- Axle for a roller that presses on a crane's mast. The axle stands still and the roller turns.
- Datum: the underside of the lower of two decks; heights run upward.
- Decks: 0 to 12 and 128 to 140 mm, bored 45 mm in line.
- Two ball bearings with 45 mm bores sit at 18 to 43 and 96 to 121 mm.
- A keeper bar, 6 mm thick, lies on the upper deck with its edge 16.8 mm from the axle's centre. It must stop the axle from lifting or turning.
- Grease enters from above through an M10x1 nipple and must reach the space between the bearings.
- Load: 27 kN sideways, always from the same direction.
- The axle is drawn upward by hand for service.
- 400 a year; dusty workshop.

The load never moves round the axle, so the bearings' inner rings can have a sliding fit. At 44.96 mm the pin passes through decks and bearings by hand.

Each bearing carries 13.5 kN. The upper end has the longer lever, 25.5 mm from deck to bearing centre, and its deck takes 13.4 kN: only 38 MPa, or about 44 MPa at the grease outlet. Strength is not the reason for 42CrMo4: the pre-treated bar, at about 30 HRC, resists wear from sliding rings and needs no later heat treatment.

The pin is turned with a 52 mm head, 16 mm high, that rests on the upper deck. A 7 mm slot milled in one side of the head takes the 6 mm bar, and its flat floor stops rotation.

Grease runs down a 9 mm hole and leaves through a 5 mm cross hole at 88 mm. That is near the top of the space between the bearings, which keeps the drilling short. Both ends are chamfered 2 mm; the lower one leads the pin in.

The part in FreeCAD (millimetres):

```python
"""Roller pin."""

import FreeCAD as App
import Part
from FreeCAD import Vector

NIPPLE_D = 10
NIPPLE_PITCH = 1
GREASE_D = 5
CAGE_H = 140
BEARING_BORE = 45
PIN_D, PIN_HEAD_D, PIN_L = BEARING_BORE - 0.04, 52, CAGE_H + 16  # f7: it slides through decks and bearings by hand
PIN_EDGE, PIN_TAP, PIN_OUTLET_Z = 2, 8, 88
PIN_PASSAGE = PIN_L - PIN_OUTLET_Z + GREASE_D
KEEPER_T = 6
KEEPER_BITE = 6
KEEPER_SLOT = 7

part = Part.makeCylinder(PIN_D / 2, CAGE_H)
head = Part.makeCylinder(PIN_HEAD_D / 2, PIN_L - CAGE_H, Vector(0, 0, CAGE_H))
part = part.fuse(head).removeSplitter()
rims = [e for e in part.Edges
        if abs(e.CenterOfMass.z) < 1e-4 or abs(e.CenterOfMass.z - PIN_L) < 1e-4]
part = part.makeChamfer(PIN_EDGE, rims)

top = Vector(0, 0, PIN_L)
down = Vector(0, 0, -1)
part = part.cut(Part.makeCylinder(NIPPLE_D / 2, PIN_TAP, top, down))
part = part.cut(Part.makeCylinder((NIPPLE_D - NIPPLE_PITCH) / 2, PIN_PASSAGE, top, down))
part = part.cut(Part.makeCylinder(GREASE_D / 2, PIN_D, Vector(0, 0, PIN_OUTLET_Z), Vector(1, 0, 0)))

# keeper slot
slot = Part.makeBox(PIN_HEAD_D, PIN_HEAD_D, KEEPER_SLOT,
                    Vector(BEARING_BORE / 2 - KEEPER_BITE, -PIN_HEAD_D / 2,
                           CAGE_H + KEEPER_T / 2 - KEEPER_SLOT / 2))
part = part.cut(slot)

result = part.removeSplitter()
Part.show(result)
```
